We need the piece that carries a spraying drone's flight battery between two box beams; 1,000 a year. Datum: the aircraft's centre plane, at the level of the pack's underside.

- The beams' inner faces stand 150 mm to each side. Two M5 bolts come through each, 23 mm ahead of the piece's middle at 129.8 mm up, and 23 mm behind it at 143.7 mm up.
- The pack is 224 mm wide and 280 high and weighs 13.5 kg. It is dropped in from above many times a day. Guide ribs on the pack's sides, 87.4 mm apart fore and aft, must straddle the piece up the first 76 mm of its sides; the pack's underside is flat.

The worst load is a 3 g landing, 397 N downward. The place is wet with farm chemicals, and hands reach in. Keep it light.

The pack's underside lies well below the bolts, so one strip of sheet can do the whole job: a flange on each beam, a step inward, two sides and a floor. It is 2.5 mm 5052-H32, laser-cut and folded with 2.5 mm inside radii, then anodised.

The strip is 86 mm wide, which leaves 0.7 mm to each guide rib. The sides stand 227.5 mm apart, 1.75 mm clear of the pack on each side.

The flange and the side are 34 mm out of line. Half of 397 N over that lever, on a section modulus of 90 mm³, gives 75 MPa. A stiff pack bears near the floor's bends, so the floor can be opened up: three 50 mm windows there and one in each side save weight. The long edges and the windows are broken by 0.3 mm for hands and for the sliding pack. So are the top ends of the two flanges, each 86 mm long: left sharp, they could cut a hand that reaches in.

The model, in CadQuery:

```python
"""Battery cradle. x runs across from the aircraft's centre plane, y aft from the piece's middle, z up; the pack's underside, the brief's datum, lies at z = -90."""

import math
import cadquery as cq

EDGE_BREAK = 0.3
FRONT_PIVOT = (237, -413, -108)
REAR_PIVOT = (220, 308, 92)
BEAM_BACK = -30
SIDE_X = 170
SIDE_W = 40
BAY_T, BAY_Y, BAY_W, BAY_BOLTS, BAY_DROP = 2.5, 188, 86, (165, 211), 18  # battery cradle
BAY_PATH = [(SIDE_X - (SIDE_W + BAY_T) / 2, 61), (SIDE_X - (SIDE_W + BAY_T) / 2, 22), (115, -12), (115, -91.25)]
BATTERY_Z = -90


def tan(degrees):
    return math.tan(math.radians(degrees))


def bent(path, thickness, width):
    """Sheet bent along a centre line, with an inside radius of one thickness."""
    points = [cq.Vector(x, 0, z) for x, z in path]
    way = cq.Wire.makePolygon(points).fillet(1.5 * thickness)
    start = cq.Plane(origin=points[0], xDir=(1, 0, 0), normal=points[1] - points[0])
    return cq.Workplane(start).rect(thickness, width).sweep(way)


FRONT_WEB, REAR_WEB = FRONT_PIVOT[1] - BEAM_BACK, REAR_PIVOT[1] + BEAM_BACK
SIDE_SLOPE = math.degrees(math.atan2(REAR_PIVOT[2] - FRONT_PIVOT[2], REAR_WEB - FRONT_WEB))


def side_z(y):
    """Height of a side beam's centre line in the airframe."""
    return FRONT_PIVOT[2] + (y - FRONT_WEB) * tan(SIDE_SLOPE)


BAY_SCREWS = [(y, side_z(y) - BAY_DROP) for y in BAY_BOLTS]
BAY_LINE = BAY_PATH + [(-x, z) for x, z in BAY_PATH[::-1]]

# each screw hole and side window runs through both sides of the cradle
screws = (
    cq.Workplane("YZ")
    .pushPoints([(y - BAY_Y, z) for y, z in BAY_SCREWS])
    .circle(5.3 / 2)
    .extrude(SIDE_X, both=True)
)
side_windows = (
    cq.Workplane("YZ")
    .center(0, (BAY_PATH[2][1] + BATTERY_Z) / 2)
    .circle(50 / 2)
    .extrude(SIDE_X, both=True)
)
floor_windows = (
    cq.Workplane("XY", origin=(0, 0, BATTERY_Z))
    .pushPoints([(x, 0) for x in (-70, 0, 70)])
    .circle(50 / 2)
    .extrude(2 * BAY_T, both=True)
)

cradle = bent(BAY_LINE, BAY_T, BAY_W).cut(screws).cut(side_windows).cut(floor_windows)

windows = cradle.edges(cq.selectors.RadiusNthSelector(-1))
rims = cradle.edges("<Y or >Y or >Z")  # with the flanges' upper ends, where hands reach in
result = rims.add(windows).chamfer(EDGE_BREAK)
```
